A belt drive on the side of a robot's forearm needs a guard that trays can bump into, 450 a year, in a dusty hall. Take the wrist axis as origin, x forward, z up, and measure outward from the cover's seat on a rubber gasket: the forearm's edge runs from radius 54 about the origin over radius 60 at (−110, ±2) to a square end at x = −252, z = ±62, with M3 threads at (49, 0), (−90, ±54) and (−245, ±52). Behind the square end the forearm steps up: it stands 1 above the seat from x = −252.5, and 4.5 from x = −254. Beneath lie a Ø90 gear case standing 2 proud, with twelve M3 screw heads up to 5 on a Ø83 circle, the nearest 15° to either side of the x axis, a Ø55 pulley on the wrist axis up to 14, and a Ø36 pulley at x = −135 up to 15.5.

The motor pulley sets the height. The cover rises 20.5 mm from its seat and is 3.8 mm thick, so 16.7 mm remains inside and the pulley's rim clears it by 1.2 mm. Where no pulley stands, the crown slopes down, to 7.8 mm at the rear and 11.5 at the tip before the edge is rounded, and trays glance off.

Sand-cast A356 gives this crowned shape with its screw bosses in one piece and stands up to knocks.

The five M3 screws clamp only 4 mm at the seat. Their heads go down Ø6 holes in the bosses, so short screws do and nothing stands out. The front boss would touch the gear case, which reaches 45 mm from the axis. A round relief, 91.6 wide and 2.8 deep, trims it and leaves 0.8 mm over the case. Two low dimpled bosses sit on the outside.

The model, in build123d:

```python
"""Left forearm cover.

x and z are the brief's; y runs outward from the forearm's middle, and the cover's seat lies at y = 64.5.
"""

import math
from collections import namedtuple
from functools import cache
from build123d import *

STOCK = 2.5  # machining allowance on castings
LEAD_IN = 0.5
GASKET = 1
PITCH = {3: 0.5, 4: 0.7, 5: 0.8, 6: 1, 8: 1.25, 10: 1.5, 12: 1.75}
TAP_DRILL = {3: 2.5, 4: 3.3, 5: 4.2, 6: 5, 8: 6.8, 10: 8.5, 12: 10.2}
CLEAR = {3: 3.4, 4: 4.5, 5: 5.5, 6: 6.6, 8: 9, 12: 14}


def ring(pcd, count, start=0, at=(0, 0)):
    return [(at[0] + pcd / 2 * math.cos(a), at[1] + pcd / 2 * math.sin(a)) for a in (math.radians(start + 360 * k / count) for k in range(count))]


def grid(us, vs):
    return [(u, v) for u in us for v in vs]


Reducer = namedtuple("Reducer", "size ratio d thick flange pcd count m out_d out_long out_pcd out_count out_m shaft bore reach grams")
REDUCERS = {
    "J1": Reducer(440, 80, 190, 35, 35, 178, 16, 6, 156, 26, 128, 12, 8, 60, 46, 24, 11500),
    "J2": Reducer(780, 170, 190, 47, 36, 178, 16, 6, 156, 26, 128, 12, 8, 40, 19, 0, 10000),
    "J3": Reducer(40, 100, 170, 26, 20, 158, 16, 6, 138, 24, 116, 8, 8, 60, 46, 11, 7000),
    "J4": Reducer(130, 55, 115, 40, 40, 106, 12, 5, 94, 10, 80, 6, 6, 46, 34, 25, 3000),
    "J5": Reducer(20, 50, 90, 14, 14, 83, 12, 3, 70, 16, 52, 12, 4, 14, 0, 12, 1200),
    "J6": Reducer(17, 50, 80, 12, 12, 74, 6, 3, 66, 18, 57, 8, 3, 10, 0, 31, 900),
}
R1, R2, R3, R4, R5, R6 = REDUCERS.values()
COVER_REAR = -252
TIP_R = 54
FORE_SEAT = 63.5
FORE_COVER_GRIP = 4
FORE_COVER_SEAT = FORE_SEAT + GASKET
FORE_SIDE = [(0, 0, TIP_R), (-110, 2, 60), (COVER_REAR + 9, 53, 9), (COVER_REAR + 9, -53, 9), (-110, -2, 60)]  # at the covers
FORE_CROWNS = {1: [(COVER_REAR, 72), (-165, 85), (32, 85), (TIP_R, 75)], -1: [(COVER_REAR, 74), (-205, 81), (22, 81), (TIP_R, 70)]}  # the covers in plan: left, right
FORE_COVER_SCREWS = [(49, 0), *grid((-90,), (-54, 54)), *grid((-245,), (-52, 52))]
WAYS = {"+X": (1, 0, 0), "-X": (-1, 0, 0), "+Y": (0, 1, 0), "-Y": (0, -1, 0), "+Z": (0, 0, 1), "-Z": (0, 0, -1)}


def spot(way, level, at=(0, 0)):
    """The point (u, v) on the face that looks along way. A slanted face is given as a Plane."""
    if isinstance(way, Plane):
        return way.from_local_coords((*at, level))
    u, v = at
    return Vector({"X": (level, u, v), "Y": (u, level, v), "Z": (u, v, level)}[way[1]])


def seat(way, level, at=(0, 0), turn=0):
    """The plane at that point, its x turned from u toward v."""
    toward = spot(way, 0, ring(2, 1, turn)[0]) - spot(way, 0)
    return Plane(spot(way, level, at), x_dir=toward, z_dir=way.z_dir if isinstance(way, Plane) else WAYS[way])


def inset(outline, by):
    return [(u, v, r - by) for u, v, r in outline]


def tangents(outline):
    """The outward direction, as an angle, of the straight that leaves each circle."""
    return [math.atan2(b[1] - a[1], b[0] - a[0]) - math.acos((a[2] - b[2]) / math.dist(a[:2], b[:2])) for a, b in zip(outline, outline[1:] + outline[:1])]


def corners(outline):
    """Start, middle and end of the arc on each circle."""
    out, angles = [], tangents(outline)
    for (u, v, r), a, b in zip(outline, angles[-1:] + angles, angles):
        sweep = (b - a) % math.tau if r >= 0 else -((a - b) % math.tau)
        out.append([(u + r * math.cos(a + sweep * f), v + r * math.sin(a + sweep * f)) for f in (0, 0.5, 1)])
    return out


def flat(outline):
    """The outline as a face on the XY plane."""
    if len(outline) == 1:
        return Face(Wire.make_circle(outline[0][2], Plane((*outline[0][:2], 0))))
    arcs, edges = corners(outline), []
    for (_, _, r), arc, following in zip(outline, arcs, arcs[1:] + arcs[:1]):
        if r:
            edges.append(Edge.make_three_point_arc(*arc))
        edges.append(Edge.make_line(arc[2], following[0]))
    return Face(Wire(edges))


def prism(outline, way, start, end, draft=0, edge=0, root=0):
    """The outline extruded along way from start to end, with draft; edge rounds the far end and root the near one."""
    if not isinstance(way, Plane) and way in ("-X", "+Y", "-Z"):
        outline = [(u, -v, r) for u, v, r in reversed(outline)]
    with BuildPart() as body:
        extrude(flat(outline), abs(end - start), dir=(0, 0, 1), taper=draft)
        if edge:
            fillet(body.faces().sort_by(Axis.Z)[-1].edges(), edge)
        if root:
            fillet(body.faces().sort_by(Axis.Z)[0].edges(), root)
    return seat(way, start) * body.solid()


def rods(d, way, start, end, points=((0, 0),), draft=0):
    return [prism([(*p, d / 2)], way, start, end, draft) for p in points]


def chamfered(profile):
    """A turned profile of (radius, z) or (radius, z, chamfer) as plain points."""
    out = []
    for before, here, after in zip(profile[-1:] + profile, profile, profile[1:] + profile[:1]):
        for other in (before, after) if len(here) > 2 else ():
            f = here[2] / math.dist(here[:2], other[:2])
            out.append((here[0] + (other[0] - here[0]) * f, here[1] + (other[1] - here[1]) * f))
        if len(here) == 2:
            out.append(here)
    return out


def turned(profile):
    with BuildPart() as body:
        with BuildSketch(Plane.XZ):
            Polygon(*chamfered(profile), align=None)
        revolve(axis=Axis.Z)
    return body.solid()


def sleeve(bore, outside, z0, z1):
    return turned([(bore / 2, z0), (outside / 2, z0), (outside / 2, z1), (bore / 2, z1)])


Facing = namedtuple("Facing", "what way level outline stock", defaults=(STOCK,))
Pocket = namedtuple("Pocket", "what way level outline depth")
Bore = namedtuple("Bore", "what way level at d depth cored fit", defaults=(True,))
BackFace = namedtuple("BackFace", "what way level at d opening far", defaults=(0,))  # a face behind a wall, cut through its opening; far: a smaller one that the cutter sinks into
LineBore = namedtuple("LineBore", "what way level at d depth opening", defaults=(0,))  # finished through the opening on the far side, in one set-up with the seat there
Track = namedtuple("Track", "what way level radii swing depth corner")  # a curved groove about the origin, to both sides of u
SideCut = namedtuple("SideCut", "what way level outline depth away")  # a recess in a side wall, swept by a disc cutter that comes from away
Holes = namedtuple("Holes", "what way level points d depth")
Spots = namedtuple("Spots", "what way level points d depth")  # counterbores and spot faces
Reamed = namedtuple("Reamed", "what way level points d depth")
Taps = namedtuple("Taps", "what way level points d depth")


def curved(track):
    with BuildSketch(seat(track.way, track.level)) as groove:
        with BuildLine():
            inner = CenterArc((0, 0), track.radii[0] + track.corner, -track.swing, 2 * track.swing)
            outer = CenterArc((0, 0), track.radii[1] - track.corner, -track.swing, 2 * track.swing)
            for end in (0, 1):
                Line(inner @ end, outer @ end)
        make_face()
        offset(amount=track.corner)
    return Solid.extrude(groove.sketch.face(), seat(track.way, 0).z_dir * -track.depth)


def drilled_depth(cut):
    return cut.depth + (3 * PITCH[cut.d] if isinstance(cut, Taps) else 2 if isinstance(cut, Reamed) and cut.d > 5 else 0)


def drill_size(cut):
    return TAP_DRILL[cut.d] if isinstance(cut, Taps) else round(cut.d) - (0.2 if cut.d > 5 else 0.1) if isinstance(cut, Reamed) else cut.d


def drill_point(d):
    return d / 2 * math.tan(math.radians(20))


def removed(cut):
    """The solids that a machined feature takes away."""
    if isinstance(cut, Facing):
        return [prism(cut.outline, cut.way, cut.level, cut.level + cut.stock + 3)]
    if isinstance(cut, Pocket):
        return [prism(cut.outline, cut.way, cut.level, cut.level + cut.depth + 1).translate(seat(cut.way, 0).z_dir * -cut.depth)]
    if isinstance(cut, SideCut):
        return [prism(cut.outline, opposite(cut.way), cut.level, cut.level + cut.depth)]
    if isinstance(cut, Track):
        return [curved(cut)]
    r = cut.d / 2
    if isinstance(cut, BackFace):
        return [seat(cut.way, cut.level, cut.at) * sleeve(0, cut.d, -4, 0)]
    if isinstance(cut, LineBore):
        return [seat(cut.way, cut.level, cut.at) * sleeve(0, cut.d, -cut.depth, 0)]
    if isinstance(cut, Bore):
        mouth = [(r, -LEAD_IN), (r + LEAD_IN, 0)] if cut.fit else [(r, 0)]
        return [seat(cut.way, cut.level, cut.at) * turned([(0, -cut.depth), (r, -cut.depth), *mouth, (0, 0)])]
    if isinstance(cut, Spots):
        tool = sleeve(0, cut.d, -cut.depth, 1)
    else:
        core, deep = drill_size(cut) / 2, drilled_depth(cut)
        step = [] if isinstance(cut, Holes) else [(core, -cut.depth)] * (deep > cut.depth) + [(r, -cut.depth)]
        tool = turned([(0, -deep - drill_point(2 * core)), (core, -deep), *step, (r, 0.5), (0, 0.5)])
    return [seat(cut.way, cut.level, p) * tool for p in cut.points]


Casting = namedtuple("Casting", "body cores prints")


def hollowed(body, room, mouth, way, level):
    """A shell whose room is a core, with its print under the mouth."""
    core_print = prism(mouth, way, level, level + 15, 3)
    return Casting(body, [room + core_print], [core_print])


def poured(casting):
    with BuildPart() as metal:
        add(casting.body)
        for core in casting.cores:
            add(core, mode=Mode.SUBTRACT)
    return metal.part


def opposite(way):
    return {"+": "-", "-": "+"}[way[0]] + way[1]


def boss_top(side):
    return FORE_CROWNS[side][1][1] + 2


@cache
def cast_forearm_cover(side):
    way, low = "+Y" if side > 0 else "-Y", FORE_COVER_SEAT - 2

    def crowned(wall, edge):
        with BuildPart() as shape:
            with BuildSketch():
                with BuildLine():
                    rear, *middle, tip = ((x + reach, side * (y - wall)) for (x, y), reach in zip(FORE_CROWNS[side], (-2, 0, 0, 2)))
                    FilletPolyline(rear, *middle, tip, radius=40 - wall)
                    Polyline(tip, (tip[0], 0), (rear[0], 0), rear)
                make_face()
            extrude(amount=80, both=True)
            add(prism(inset(FORE_SIDE, wall), way, side * (low - bool(wall)), side * 95, 2), mode=Mode.INTERSECT)
            roof = [e for face in shape.faces() if side * face.normal_at().Y > 0.5 for e in face.edges()]
            fillet([e for e in roof if roof.count(e) == 1], edge)
        return shape.part

    with BuildPart() as room:
        add(crowned(3.8, 2.5))
        add(rods(11.5, opposite(way), side * 85, side * (low - 2), FORE_COVER_SCREWS, 1.5), mode=Mode.SUBTRACT)
    with BuildPart() as body:
        add(crowned(0, 6.3))
        add(rods(12, way, side * (boss_top(side) - 4), side * boss_top(side), grid((-150,), (-42, 42)), 10))
    return hollowed(body.part, room.part, inset(FORE_SIDE, 3.5), opposite(way), side * low)


def cuts_forearm_cover(side):
    way, level = "+Y" if side > 0 else "-Y", side * FORE_COVER_SEAT
    relief = [Bore("room for the J5 unit", opposite(way), level, (0, 0), R5.d + 1.6, 2.8, 80, False)] * (side > 0)
    return [Facing("seat", opposite(way), level, inset(FORE_SIDE, -8), 2), *relief, Holes("screws", opposite(way), level, FORE_COVER_SCREWS, CLEAR[3], FORE_COVER_GRIP + 1),
            Spots("screw heads", way, side * boss_top(side), FORE_COVER_SCREWS, 6, boss_top(side) - FORE_COVER_SEAT - FORE_COVER_GRIP),
            Spots("boss dimples", way, side * boss_top(side), grid((-150,), (-42, 42)), 4, 2.5)]


side = 1
blank = poured(cast_forearm_cover(side))
cuts = cuts_forearm_cover(side)

with BuildPart() as piece:
    add(blank)
    for kinds in ((Facing, Pocket, SideCut, BackFace, LineBore), (Bore, Spots, Track), (Holes, Reamed, Taps)):
        if tools := [tool for cut in cuts if isinstance(cut, kinds) for tool in removed(cut)]:
            add(tools, mode=Mode.SUBTRACT)

result = piece.part
```
